- Lifts one corner of a toy quadcopter. Turns anticlockwise, seen from above.
- Wanted: 0.43 N at 6,150 rpm for 4.5 mN m, and 0.65 N at 7,500 rpm for no more than 7 mN m.
- Datum: the top end of the drive shaft, on its axis, z up.
- The shaft ends in a hexagon 3 mm across flats and 6 long, tapped M1.6 for a screw with a 3.2 mm head. Below the hexagon it is round, 2.9 mm in diameter.
- Below: a fixed deck at z −13.3; a motor cap up to z −6.3 from radius 6 out to radius 21; guard spokes up to z −15 at radius 23, −10 at radius 45 and −4 at radius 60.
- The next rotor's axis is 125 away and carries the same disc.
- It will strike furniture, and the owner must be able to replace it.
- 200,000 a year.

Slow and large saves power, so I fill the space: 120 mm across, which leaves 5 mm to the next disc. Polypropylene survives strikes, and tip speed is only 47 m/s, so spinning stresses the root by about 1 MPa.

Each blade is a cambered sheet on one arc of 25.5 mm radius, level at the straight leading edge. The chord is about 18 mm at its widest and 9 mm at the tip, so the same arc gives roughly 23° inboard and 11° at the tip. That is the twist a propeller needs, without a separate twist in the mould. Thickness falls from about 1.5 mm to 0.95 mm, with a thin tail.

The hub reaches down to 1 mm above the deck. Inside it, 4 mm of hexagon, 3.06 mm across flats, takes the torque. A 1 mm floor lies on the shaft's end, and the screw clamps it from a recess above.

The model, in CadQuery:

```python
"""Propeller B. The brief's datum, the shaft's top end, lies at z = 26.3 here."""

import math
import cadquery as cq

WALL = 1
BOSS_DRAFT = 0.6
DRAFT = 1
HEX_AF = 3
SHAFT_TOP = 26.3
PROP_R, PROP_TOP = 60, 32
LEADING_EDGE, TIP_TRAIL, WIDEST, ROOT = 5.3, 4, (18.6, 13.5), 4.4
CAMBER_R, CAMBER_TOP = 25.5, 31.4  # the mean line is an arc that is level at the leading edge
ROOT_T, TIP_T, EDGE_T = 1.5, 0.95, 0.3  # the section's thickness at root, tip and tail; trimmed to the outline, its edges keep a land of about 0.45
HUB_R, HUB_FOOT = 3.2, 14
RECESS_D = 4.4
RECESS_FLOOR = SHAFT_TOP + WALL


def tan(degrees):
    return math.tan(math.radians(degrees))


def post(radius, root, tip, draft=BOSS_DRAFT):
    """A round boss or cored hole along z: that radius at its tip, wider by the draft at its root."""
    length, wide = abs(tip - root), radius + abs(tip - root) * tan(draft)
    low, high = (wide, radius) if root < tip else (radius, wide)
    return cq.Workplane(obj=cq.Solid.makeCone(low, high, length, cq.Vector(0, 0, min(root, tip))))


def lead_in(radius, mouth, way, size=0.3):
    """The chamfer at the mouth of a hole that goes up (1) or down (-1) from there."""
    return post(radius - 0.1, mouth, mouth + way * (size + 0.1), 45)


def trailing_edge(x):
    """Its y at that radius."""
    inner = LEADING_EDGE + (WIDEST[1] - LEADING_EDGE) * (x - ROOT) / (WIDEST[0] - ROOT)
    outer = WIDEST[1] + (TIP_TRAIL - WIDEST[1]) * (x - WIDEST[0]) / (PROP_R - WIDEST[0])
    return (math.hypot(inner - outer, 1.2) - inner - outer) / 2


def aerofoil(x, share, margin):
    """y, the mean line's height and the upright thickness at that share of the chord: a round nose, thickest at two fifths, and a thin tail."""
    y = LEADING_EDGE + margin / 4 + share * (trailing_edge(x) - LEADING_EDGE - 1.25 * margin)
    rise, swell = math.sqrt(CAMBER_R**2 - (y - LEADING_EDGE) ** 2), 2 * math.sqrt(share) * (1 - share**1.8)
    thickest = ROOT_T + (TIP_T - ROOT_T) * x / PROP_R
    return cq.Vector(y, CAMBER_TOP - CAMBER_R + rise, (EDGE_T + (thickest - EDGE_T) * swell) * CAMBER_R / rise)


def blade_sheet(margin=0.5):
    """Both blades, a margin wider than their outline; in the hub the section twists over."""
    blend, shares = ROOT + 1.6, [(1 - math.cos(k * math.pi / 10)) / 2 for k in range(11)]

    def section(x, points):
        back, face = (
            cq.Edge.makeSpline(
                [cq.Vector(x, p.x, p.y + share * p.z) for p in points],
                parameters=list(range(len(points))),
            )
            for share in (0.5, -0.5)
        )
        return cq.Wire.assembleEdges(
            [
                back,
                cq.Edge.makeLine(back.endPoint(), face.endPoint()),
                face,
                cq.Edge.makeLine(face.startPoint(), back.startPoint()),
            ]
        )

    def twisted(k):
        own, hump = (1 + math.sin(k * math.pi / 2)) / 2, math.cos(k * math.pi / 2) ** 2
        root = [aerofoil(blend, share, margin) for share in shares]
        return [
            a * own + cq.Vector(-b.x, b.y, b.z) * (1 - own) + cq.Vector(0, 0.45, 0.1) * hump
            for a, b in zip(root, root[::-1])
        ]

    stations = [blend + (PROP_R + 1 - blend) * k / 16 for k in range(17)]
    blade = cq.Workplane(
        obj=cq.Solid.makeLoft([section(x, [aerofoil(x, share, margin) for share in shares]) for x in stations])
    )
    middle = cq.Workplane(obj=cq.Solid.makeLoft([section(k / 3 * blend, twisted(k / 3)) for k in range(-3, 4)]))
    return middle.union(blade).union(blade.rotate((0, 0, 0), (0, 0, 1), 180))


def make_propeller_b():
    """Turns anticlockwise, seen from above."""
    half = [(ROOT, -LEADING_EDGE), (WIDEST[0], -WIDEST[1]), (PROP_R, -TIP_TRAIL), (PROP_R, LEADING_EDGE)]
    plan = (
        cq.Workplane("XY", origin=(0, 0, HUB_FOOT))
        .polyline(half + [(-x, -y) for x, y in half])
        .close()
        .extrude(PROP_TOP)
    )
    middle = HUB_FOOT + PROP_TOP / 2
    for (x, y), radius in zip(half, (3, 6, 5.4, 4.4)):
        corners = cq.selectors.NearestToPointSelector((x, y, middle)) + cq.selectors.NearestToPointSelector(
            (-x, -y, middle)
        )
        plan = plan.edges(corners).fillet(radius)

    propeller = (
        plan.intersect(blade_sheet())
        .union(post(HUB_R, PROP_TOP - 1, HUB_FOOT, DRAFT))
        .cut(post(RECESS_D / 2 - 0.1, PROP_TOP + 1, RECESS_FLOOR, DRAFT))
    )
    # Hexagon seat
    seat = (
        cq.Workplane("XY", origin=(0, 0, SHAFT_TOP))
        .polygon(6, HEX_AF + 0.06, circumscribed=True)
        .extrude(-4)
        .rotate((0, 0, 0), (0, 0, 1), 30)
    )
    return (
        propeller.cut(post(1.8, HUB_FOOT, SHAFT_TOP - 4))
        .cut(lead_in(1.9, HUB_FOOT, 1))
        .cut(seat)
        .cut(cq.Workplane("XY", origin=(0, 0, SHAFT_TOP)).circle(0.9).extrude(WALL))
    )


result = make_propeller_b()
```
